A 7.5 kg robotic mower drives and steers on two of these wheels, over wet grass and slopes of 25%. The axle runs 100 mm above the lawn. Measured outward from the wheel's middle plane, a hub flange 46 mm across bears at −2 mm; it has a 14 mm centre boss and three pegs, 7 mm across and 3.8 mm long, at 17 mm radius. A nut clamps a hubcap against the other side over a 28 mm circle, and the cap's rim, at 95 mm radius, lies at +15.2 mm. Each wheel takes up to 3.5 Nm and 220 N in a bump. A floating shell passes close to the outer edges of the tread. The yearly need is 80,000.

PP gives under a knock, and wet grass doesn't harm it. The wheel is injection moulded and parted on its middle plane.

That parting shapes the tread. Each mould half forms its own row of 20 lugs, and the rows are staggered by 9 degrees, so a lug meets the ground every 16 mm. The lugs stand 6 mm above the tread and reach the 100 mm radius. Their outer ends slope, to stay clear of the shell.

A 4 mm web is clamped between hub and cap, just thicker than the pegs are long, so the nut grips the web. At 3.5 Nm each peg pushes with 3.5 / (3 × 0.017) = 69 N, or 2.6 MPa on its hole.

Six ribs on each side of the web brace the 30 mm wide rim against side loads.

CAD program (build123d, mm):

```python
"""Drive wheel."""

import math
from build123d import *

WHEEL_R, TREAD_R, WHEEL_WIDE, WHEEL_WEB, LUGS, PEG_R = 100, 94, 30, 4, 20, 17


def tan(degrees):
    return math.tan(math.radians(degrees))


def polar(r, degrees):
    return r * math.cos(math.radians(degrees)), r * math.sin(math.radians(degrees))


def around(r, count, first=0):
    return [polar(r, first + 360 * k / count) for k in range(count)]


def cut(*tools):
    add(list(tools), mode=Mode.SUBTRACT)


def peg(d, z0, z1, at=(0, 0), draft=0.0):
    """A round boss or core pin, d across at z0; with draft it narrows toward z1."""
    plane = Plane((*at, z0), (1, 0, 0), (0, 0, math.copysign(1, z1 - z0)))
    high = abs(z1 - z0)
    return Solid.make_cone(d / 2, d / 2 - high * tan(draft), high, plane) if draft else Solid.make_cylinder(d / 2, high, plane)


def turned(profile):
    """A profile of (radius, z), revolved about z; a third number rounds that corner."""
    face = Face(Wire.make_polygon([(p[0], 0, p[1]) for p in profile]))
    for r, z, corner in (p for p in profile if len(p) > 2):
        face = face.fillet_2d(corner, [min(face.vertices(), key=lambda v: math.hypot(v.X - r, v.Z - z))])
    return Solid.revolve(face, 360, Axis.Z)


def offset_points(points, grow):
    """The corners of a polygon that runs anticlockwise, moved outward."""
    out = [Vector((b - a).Y, -(b - a).X).normalized() for a, b in zip(points, points[1:] + points[:1])]
    return [p + (a + b) * (grow / (1 + a.dot(b))) for p, a, b in zip(points, out[-1:] + out, out)]


def rounded(points, z, r=0.0, grow=0.0):
    """A polygon that runs anticlockwise, with corners of radius r, grown outward."""
    points = offset_points([Vector(x, y, z) for x, y in points], grow)
    if not r:
        return Wire.make_polygon(points)
    arcs = []
    for a, p, b in zip(points[-1:] + points, points, points[1:] + points[:1]):
        back, on = (a - p).normalized(), (b - p).normalized()
        radius, half = r + math.copysign(1, on.cross(back).Z) * grow, math.acos(back.dot(on)) / 2
        reach = radius / math.tan(half)
        arcs.append((p + back * reach, p + (back + on).normalized() * (radius / math.sin(half) - radius), p + on * reach))
    return Wire([e for arc, then in zip(arcs, arcs[1:] + arcs[:1]) for e in (Edge.make_three_point_arc(*arc), Edge.make_line(arc[2], then[0]))])


def slab(points, z0, z1, draft=0.0, r=0.0, grow=0.0):
    """That polygon raised from z0 to z1; with draft it narrows toward z1."""
    if not draft:
        return Solid.extrude(Face(rounded(points, z0, r, grow)), (0, 0, z1 - z0))
    return Solid.make_loft([rounded(points, z0, r, grow), rounded(points, z1, r, grow - abs(z1 - z0) * tan(draft))], True)


def rib(a, b, thick, z0, z1, draft=0.6):
    """A rib from a to b in plan, thick at its root z0."""
    a, b = Vector(a), Vector(b)
    side = Vector((b - a).Y, -(b - a).X).normalized() * (thick / 2)
    return slab([(p.X, p.Y) for p in (a + side, b + side, b - side, a - side)], z0, z1, draft)


half, web = WHEEL_WIDE / 2, WHEEL_WEB / 2
with BuildPart() as wheel:
    add(turned([(7.1, -web), (TREAD_R - 4.2, -web), (TREAD_R - 3.9, -half), (TREAD_R - 0.4, -half), (TREAD_R, 0), (TREAD_R - 0.4, half), (TREAD_R - 3.9, half), (TREAD_R - 4.2, web), (7.2, web)]))
    lug = lambda way: slab([(TREAD_R - 2, -2.6), (WHEEL_R, -1.6), (WHEEL_R, 1.6), (TREAD_R - 2, 2.6)], 0, way * (half - 0.5), 1)
    add([Rot(0, 0, 180 / LUGS * k) * lug((-1) ** k) for k in range(2 * LUGS)])  # two staggered rows
    cut(*(turned([(TREAD_R + 0.5, way * half), (WHEEL_R + 1, way * (half - 3.5)), (WHEEL_R + 1, way * half)]) for way in (1, -1)))  # their ends slope, clear of the floating shell
    add([Rot(0, 0, 60 * k + 30) * rib((PEG_R + 9, 0), (TREAD_R - 2, 0), 2.6, way * (web - 1), way * (half - 4)) for k in range(6) for way in (1, -1)])
    cut(*(peg(7.3, -3, 3, p, 1) for p in around(PEG_R, 3)))

result = wheel.part
```
